In an electric linear leg, a paired thrust bearing carries the screw's whole push. One side of its outer ring rests on a shoulder in an aluminium carrier. This part holds the other side.

Measured from the carrier's end face:

- The bearing lies in a 90 mm bore, and its outer ring begins 16 mm inside. That ring measures 66 mm inside; the inner ring turns and must not be touched.
- Six M8 threads, 19 mm deep, stand in the end face on a 58 mm radius.
- A 58 mm hub turns at 3,000 rpm through the middle.
- Motor windings begin 30 mm in front of the face, in a room 170 mm across.
- The bearing pushes outward with up to 30 kN from the motor. In an emergency stop, the spinning rotor and screw add an estimated 35 kN for an instant.
- The bearing must be clamped with no play.
- Twelve a year, in clean, greased surroundings.

The ring must press on the bearing and on nothing else. So its nose is 16.3 mm long where the bearing lies 16 mm deep, and the flange stands 0.3 mm off the carrier. All the screws' force then goes into the outer ring.

Six M8 screws at 18 N m give about 11 kN each, 66 kN in all. That only just covers the 30 + 35 = 65 kN of an emergency stop, and is ample for normal running. The clamping puts some 50 MPa on the nose's end, which steel C45 takes easily.

The nose is 89.8 mm across, to slip into the bore. Its 76 mm bore keeps 5 mm clear of the inner ring and 9 mm clear of the hub. The flange, 140 × 10 mm, gives the screw heads a full seat, and with them ends 12 mm short of the windings. It is turned from hollow bar, drilled and blackened.

CAD program (FreeCAD, mm):

```python
"""Clamp ring. z = 0 is the flange's face toward the carrier, 0.3 mm in front of the carrier's end face; the nose points along +z, into the bore."""

import math

import FreeCAD as App
import Part
from FreeCAD import Vector

Z = Vector(0, 0, 1)
CLEAR = {3: 3.4, 4: 4.5, 5: 5.5, 6: 6.6, 8: 9, 10: 11, 12: 13.5, 16: 17.5}
LEAD_IN = 0.8  # chamfer on every spigot, seat and shaft end
PILOT_H = 6
THRUST_D = 90
THRUST_AT = 10
CLAMP_BOLT_R, CLAMP_T, CLAMP_GAP = 58, 10, 0.3  # the ring stands off the carrier, so that it clamps the bearing


def circle(r, count, start=0):
    """Points on a bolt circle; count may also be the angles."""
    angles = [start + 360 * k / count for k in range(count)] if isinstance(count, int) else count
    return [(r * math.cos(math.radians(a)), r * math.sin(math.radians(a))) for a in angles]


def turned(outside, inside, pattern=()):
    """A piece revolved about z, and drilled."""
    half = [Vector(r, 0, z) for r, z in [*outside, *inside[::-1]]]
    profile = Part.Face(Part.makePolygon(half + half[:1]))
    piece = profile.revolve(Vector(0, 0, 0), Z, 360)
    return piece.cut(pattern) if pattern else piece


CLAMP_SCREWS = circle(CLAMP_BOLT_R, 6)
CLAMP_REACH = PILOT_H + THRUST_AT + CLAMP_GAP

flange_r, nose_r, bore_r = 140 / 2, (THRUST_D - 0.2) / 2, 76 / 2
outside = [
    (flange_r - LEAD_IN, -CLAMP_T),
    (flange_r, -CLAMP_T + LEAD_IN),
    (flange_r, -LEAD_IN),
    (flange_r - LEAD_IN, 0),
    (nose_r, 0),
    (nose_r, CLAMP_REACH - LEAD_IN),
    (nose_r - LEAD_IN, CLAMP_REACH),
]
inside = [
    (bore_r + LEAD_IN, -CLAMP_T),
    (bore_r, -CLAMP_T + LEAD_IN),
    (bore_r, CLAMP_REACH - LEAD_IN),
    (bore_r + LEAD_IN, CLAMP_REACH),
]
holes = [Part.makeCylinder(CLEAR[8] / 2, CLAMP_T + 1, Vector(x, y, -CLAMP_T - 0.5), Z) for x, y in CLAMP_SCREWS]

result = turned(outside, inside, holes)
Part.show(result)
```
